- Carries the top of a robot's plastic body shell on the steel neck post inside it.
- Datum: the centre of the shell's flat top, which leans 8 degrees forward. The shell's wall is 4 mm thick there, and the part lies against its underside.
- The shell's top has a central opening of 190 mm. Six M5 screws come down through it on a 108 mm radius, the first straight to one side and the rest every 60 degrees.
- Post: upright steel tube, 30 mm across. Its axis crosses the part's middle plane 8 mm in front of the datum.
- Inside the shell there is flat room to a diameter of 280 mm.
- Shell and collar weigh about 5 kg. A push of 100 N on the collar may fall on one screw.
- Dry indoor space, 200 a year.

A push of 100 N at one screw has to travel about 108 mm inward to the post, so the part is a wheel with spokes. It is laser-cut from 5 mm S235, tapped, and welded to the post.

The disc is 240 mm across. It supports the shell from its 190 mm opening outward, except where the six large holes reach up to 4 mm past the opening's edge, and leaves 12 mm outside the screws' circle.

Six 54 mm holes on a 72 mm radius remove about 0.54 kg. They are turned 30 degrees from the screws, so each M5 thread stands at the end of a spoke. A spoke is 18 mm wide at its narrowest, 46 mm inside the screw: 100 x 46 / 75 = 61 MPa, against 235 MPa.

The post's hole is 31.2 mm. An upright 30 mm tube needs 31.0 mm to pass a 5 mm plate that leans 8 degrees, so the plate slides on and still sits close enough to weld.

CAD program (OpenSCAD, mm):

```openscad
// Neck plate. Its underside lies on z = 0, 9 mm below the brief's datum; z points up, square to the shell's flat top, and -y to the front.

$fn = 192;

shell_wall = 4;
land_y = 7;
land_tilt = 8;
torso_screw_r = 108;
torso_screws = 6;
post_d = 30;
neck_plate_r = 120;
neck_plate_t = 5;

// where the upright post's axis crosses the middle of the tilted plate
post_y = -(land_y + (shell_wall + neck_plate_t / 2) * sin(land_tilt)) / cos(land_tilt);

module circle_of(radius, count, start = 0) {
    for (k = [0 : count - 1])
        rotate(start + 360 * k / count)
            translate([radius, 0])
                children();
}

linear_extrude(height = neck_plate_t)
    difference() {
        circle(r = neck_plate_r);
        translate([0, post_y])
            circle(r = post_d / 2 + 0.6);
        circle_of(72, torso_screws, 30)
            circle(r = 27);
        circle_of(torso_screw_r, torso_screws)
            circle(r = 2.5);
    }
```
